Left wall of the clear lid over a spinning wafer. It also carries the magnet that tells the machine the lid is shut.

Positions are from the middle of the wall's lower edge, which rests on the deck.
- Lid top: a clear PVC sheet, underside 20 above the deck.
- Front and rear walls: PVC, 5 thick, inner faces 210 apart. All joints are cemented.
- The wall's outer face is flush with the lid top's edge. Inside, a bowl rim comes within 7 of that face.
- Magnet, 10 g, on the outer face: two M3 screws 27 apart, their middle 60 towards the front and 8 up. The screws reach 5 into the wall.

It sees solvent vapour and alcohol wipes, and the lid is opened some 30 times an hour. We build 150 lids a year.

Clear PVC cements to its neighbours and stands alcohol wipes. A strip routed from 5 mm sheet is enough: 210 long to fit between front and rear walls, and 20 high to meet the top. At 5 thick it leaves 2 to the bowl's rim.

Threads cut in PVC strip easily when screws are tightened. So two 4 mm holes take knurled brass M3 inserts, 5 long, which use the full thickness. The holes are 46.5 and 73.5 from the middle towards the front, 8 up. They go right through, so the router drills them in the same setting as the outline.

The edges stay square and plain, because three of the four are glue faces.

The model, in build123d:

```python
"""Lid left wall, lying on its inner face: x points to the front, y up, z outwards.
Origin: the middle of the lower edge, on the inner face."""

from build123d import *

INSERT_D = 4
DRILL_POINT = 0.3
DECK_DEPTH = 220
LID_H = 25
LID_T = 5
WALL_H, SIDE_WALL_L = LID_H - LID_T, DECK_DEPTH - 2 * LID_T
MAGNET_Y = -60
MAGNET_H = 8
MAGNET_PITCH = 27
DOWN = (Align.CENTER, Align.CENTER, Align.MAX)
CUT = Mode.SUBTRACT
FACING = {"+x": ((0, 1, 0), (1, 0, 0)), "-x": ((0, -1, 0), (-1, 0, 0)), "+y": ((-1, 0, 0), (0, 1, 0)),
          "-y": ((1, 0, 0), (0, -1, 0)), "+z": ((1, 0, 0), (0, 0, 1)), "-z": ((-1, 0, 0), (0, 0, -1))}


def at(x, y, z, way="+z"):
    """A place whose z axis looks that way."""
    return Plane((x, y, z), *FACING[way]).location


def pair(centre, pitch):
    return centre - pitch / 2, centre + pitch / 2


MAGNET_HOLES = [(-y, MAGNET_H) for y in pair(MAGNET_Y, MAGNET_PITCH)]


def drill(places, d, depth, blind=False):
    """Holes from each place into the piece; a blind one ends in the drill's point."""
    with Locations(*places):
        Cylinder(d / 2, depth, align=DOWN, mode=CUT)
        if blind:
            with Locations((0, 0, -depth)):
                Cone(0, d / 2, DRILL_POINT * d, align=DOWN, mode=CUT)


length = SIDE_WALL_L
holes = MAGNET_HOLES
d = INSERT_D

with BuildPart() as wall:
    with BuildSketch():
        Rectangle(length, WALL_H, align=(Align.CENTER, Align.MIN))
    extrude(amount=LID_T)
    if holes:
        drill([at(u, h, LID_T) for u, h in holes], d, LID_T)

result = wall.part
```
